- Job: the pivot on which one suspension arm of an indoor delivery robot rocks. The arm carries a drive wheel and a castor.
- Datum: the outer face of the fork's outboard cheek.
- Fork: two steel cheeks, each 3 mm thick, with outer faces 67 mm apart and 12 mm H7 holes in line.
- Arm: turns on two plastic bushes of 12 mm bore and 9 mm length. One starts 3.5 mm from the datum; the other mirrors it at the far cheek.
- Load: 400 N across the pivot, up to three times that at a sill. About half of it comes from the wheel, 77 mm outboard of the arm's middle.
- Motion: 7 degrees one way, 6 the other, many times a day.
- Floors are mopped, so it gets wet.
- A technician must be able to draw it outboard with the arm in place.
- 4,000 a year.

The joint is short and lightly stressed, so fit and removal settle the shape. At 1,200 N the wheel's half, acting 77 mm outboard, loads the pin's outboard end with about 1,500 N over 6.5 mm between cheek and bush: 9.8 N m, or about 58 MPa in a 12 mm pin.

I turn it from 303 stainless, which cuts freely and needs no plating on the running surface. The shank is 11.95 mm, which leaves 0.05 mm in a 12 mm hole.

A head 16 mm across and 3 mm thick stops it at the outboard cheek. At the other end a groove, 10 mm in diameter and 1.25 mm wide, takes a standard retaining clip. It starts 67.8 mm from the head, so the pin has 0.8 mm of end play over the 67 mm fork and the groove lies outside the loaded length. With the clip off, the pin draws straight out. A 0.8 mm chamfer leads it through the bushes.

CAD program (OpenSCAD, mm):

```openscad
// Pivot pin.

$fn = 96;

PLATE_T = 3;
ARM_W = 58;
FORK_W = ARM_W + 2 + 1 + 2 * PLATE_T;  // over the bracket: the arm, two bush flanges and end play
PIN_D = 12;
PIN_PLAY = 0.05;
PIN_HEAD = [16, 3];  // diameter, height
PIN_GROOVE = [10, 1.25];  // groove for DIN 6799 10
PIN_LEAD = 0.8;
PIN_GRIP = FORK_W + 0.8;
PIN_L = PIN_GRIP + 4;

module pin() {
    r = (PIN_D - PIN_PLAY) / 2;
    head_r = PIN_HEAD[0] / 2;
    groove_r = PIN_GROOVE[0] / 2;

    rotate_extrude()
        polygon([
            // head
            [0, -PIN_HEAD[1]],
            [head_r, -PIN_HEAD[1]],
            [head_r, 0],
            [r, 0],
            // groove
            [r, PIN_GRIP],
            [groove_r, PIN_GRIP],
            [groove_r, PIN_GRIP + PIN_GROOVE[1]],
            [r, PIN_GRIP + PIN_GROOVE[1]],
            // lead-in chamfer
            [r, PIN_L - PIN_LEAD],
            [r - PIN_LEAD, PIN_L],
            [0, PIN_L]
        ]);
}

pin();
```
